This is the outer body of a folding blade for a drone's clockwise rotor, formed round a separate inner core of glass-filled nylon that already holds the pivot eye. From the pivot, which stands 35 mm from the shaft: the core has an 18 mm boss round the eye, a root 4 mm thick, and a tongue that thins to 1.7 mm at 283 mm; the clamp leaves 11 mm of height for the root, and its stop walls lie 18 mm from the pivot and must halt the blade at 90° either way; the neighbouring rotor limits the tip to 425 mm. Each blade lifts 46 N at 2,800 rpm and 80 N at 3,719 rpm, where the whole blade pulls outward with about 3.6 kN, in damp air up to 40 °C. The yearly need is 1,800.

A twisted aerofoil in this number suits injection moulding, and PA6-GF30 bonds to a core of its own kind. Moulded solid, an 11 mm root would hold voids. Over the core the skin is about 3.5 mm thick at the root. Farther out it is about 2 mm at the section's thickest place and thins to about 1.1 mm toward the core's rear edge, a strip that fills from the thicker plastic on both sides of it. Beyond the core's end the blade is thin enough to be solid.

The tip lies at 400 mm. In plan the blade is widest, about 72 mm, near 100 mm from the pivot. Its pitch falls from 19° to 7° at the tip, where the air comes faster. The thickest place lies forward in the section, which brings the mass forward and helps against flutter. The margin is still thin: I expect flutter from about 4,200 rpm when the nylon is warm and moist.

The root is flat and 11 mm thick. Its sides stand 18 mm from the pivot and meet the stop walls at 90°, while the 17 mm rounded back turns past them. Beside the eye, skin and core together carry 3,600 / (22 x 11) = 15 MPa.

The part in CadQuery (millimetres):

```python
"""Propeller blade CW."""

import math
import cadquery as cq

BLADE_T = 11
BLADE_ROOT_R = 17
BLADE_BACK = 16.5
BLADE_ROOT_HALF = 18
BLADE_ROOT_L = 25
BLADE_ROWS = (  # from the pivot: leading edge, trailing edge, pitch in degrees, thickness
    (10, 14, -14, 0, 10.4), (24, 15, -15, 0, 10.4), (45, 19, -23, 11, 10.2), (70, 25, -38, 19, 9.4), (100, 28, -44, 18, 8.5),
    (150, 28, -42, 15, 7.5), (220, 24, -36, 12, 6), (290, 19, -28, 10, 4.4), (350, 13, -21, 8, 3), (385, 8, -16, 7, 2.2), (400, 1, -12, 7, 1.6))
CORE_ROWS = (  # the blade's core, on its camber line: leading edge, trailing edge, thickness
    (10, 11, -11, 4), (24, 12, -12, 4), (45, 16, -19, 4), (70, 22, -24, 4), (100, 25, -24, 4), (150, 24, -20, 3.4), (220, 19, -12, 2.4), (283, 13, -2, 1.7))
CORE_INSET = 3
CORE_BOSS = 18
CORE_PIP = 2.4
CORE_PIPS = ((95, -10), (95, 14), (175, -4), (175, 12), (250, 4))  # they centre it in the skin's mould


def polar(r, angle):
    return r * math.cos(math.radians(angle)), r * math.sin(math.radians(angle))


def eased(given):
    """Rows at even steps along the blade, eased between the given ones."""
    rates = [[(v - u) / (b[0] - a[0]) for u, v in zip(a, b)] for a, b in zip(given, given[1:])]
    slopes = [rates[0], *([2 * p * q / (p + q) if p * q > 0 else 0 for p, q in zip(a, b)] for a, b in zip(rates, rates[1:])), rates[-1]]
    rows = {}
    for x in range(given[0][0], given[-1][0] + 1, 13):
        k = max(i for i, row in enumerate(given[:-1]) if row[0] <= x)
        h = given[k + 1][0] - given[k][0]
        t = (x - given[k][0]) / h
        rows[x] = [(1 + 2 * t) * (1 - t) ** 2 * a + t * (1 - t) ** 2 * h * p + t * t * (3 - 2 * t) * b + t * t * (t - 1) * h * q
                   for a, b, p, q in zip(given[k], given[k + 1], slopes[k], slopes[k + 1])][1:]
    return rows


BLADE_STATIONS, CORE_STATIONS = eased(BLADE_ROWS), eased(CORE_ROWS)


def foil_share(x):
    """0 where the blade is an oval, at its root, and 1 where it is all aerofoil."""
    return min(max((x - BLADE_ROOT_L) / 50, 0), 1)


def camber_z(x, y):
    lead, trail, pitch, thick = BLADE_STATIONS[x]
    across = (2 * y - lead - trail) / (lead - trail)
    return y * math.tan(math.radians(pitch)) + 0.25 * foil_share(x) * thick * (1 - across ** 2)


def aerofoil(x, lead, trail, thick, nose=0, blunt=0):
    """An oval on the camber line; nose moves its thickest place forward, blunt thickens both edges."""
    points = []
    for k in range(16):
        across, up = polar(1, 90 + 22.5 * k)
        y = (lead + trail) / 2 + (lead - trail) / 2 * across
        points.append(cq.Vector(x, y, camber_z(x, y) + thick / 2 * up * (1 + nose * across + blunt * across ** 2) / (1 + nose / 4)))
    return cq.Wire.assembleEdges([cq.Edge.makeSpline(points, periodic=True, parameters=list(range(17)))])


def blade_root(thick, inset=0):
    """The flat root round the eye."""
    r, half, end = BLADE_ROOT_R - inset, BLADE_ROOT_HALF - inset, BLADE_ROOT_L - inset
    side = [polar(r, 95), (10, half), (end - 4, half), (end, half - 4)]
    back = inset - BLADE_BACK  # a flat for the gate
    back_half = math.sqrt(r ** 2 - back ** 2)
    return (
        cq.Workplane("XY")
        .polyline([(x, -y) for x, y in side] + side[::-1])
        .threePointArc(polar(r, 130), (back, back_half))
        .lineTo(back, -back_half)
        .threePointArc(polar(r, -130), (side[0][0], -side[0][1]))
        .close()
        .extrude(thick / 2, taper=2)
        .mirror("XY", union=True)
    )


def blade_body():
    """The outside of a blade that turns anticlockwise: its high edge leads toward +y. Its mass lies forward, against flutter."""
    foil = cq.Solid.makeLoft(
        [aerofoil(x, lead, trail, thick, foil_share(x) * min(0.7, 1 - 1.5 / thick)) for x, (lead, trail, _, thick) in BLADE_STATIONS.items()])
    return blade_root(BLADE_T).union(cq.Workplane(obj=foil))


def core_room():
    """The core, with its boss and pips running on through the skin."""
    foil = cq.Solid.makeLoft([aerofoil(x, *row, blunt=0.5) for x, row in CORE_STATIONS.items()])
    r, high = CORE_BOSS / 2, BLADE_T / 2 + 1
    boss = (
        cq.Workplane("XZ")
        .polyline([(0, -high), (r - 0.2, -high), (r, 0), (r - 0.2, high), (0, high)])
        .close()
        .revolve(360, (0, 0), (0, 1))
    )
    pips = (
        cq.Workplane("XY", origin=(0, 0, -1.5 * BLADE_T))
        .pushPoints(CORE_PIPS)
        .circle(CORE_PIP / 2)
        .extrude(3 * BLADE_T)
    )
    return blade_root(CORE_ROWS[0][3], CORE_INSET).union(cq.Workplane(obj=foil)).union(boss).union(pips)


def make_blade_ccw():
    # At full speed it pulls 3.6 kN, 15 MPa beside its eye; it would flutter from 5,000 rpm when moist, and from 4,200 when warm as well. Blades are paired by weight.
    return blade_body().cut(core_room())


piece = make_blade_ccw()

result = piece.mirror("XZ")
```
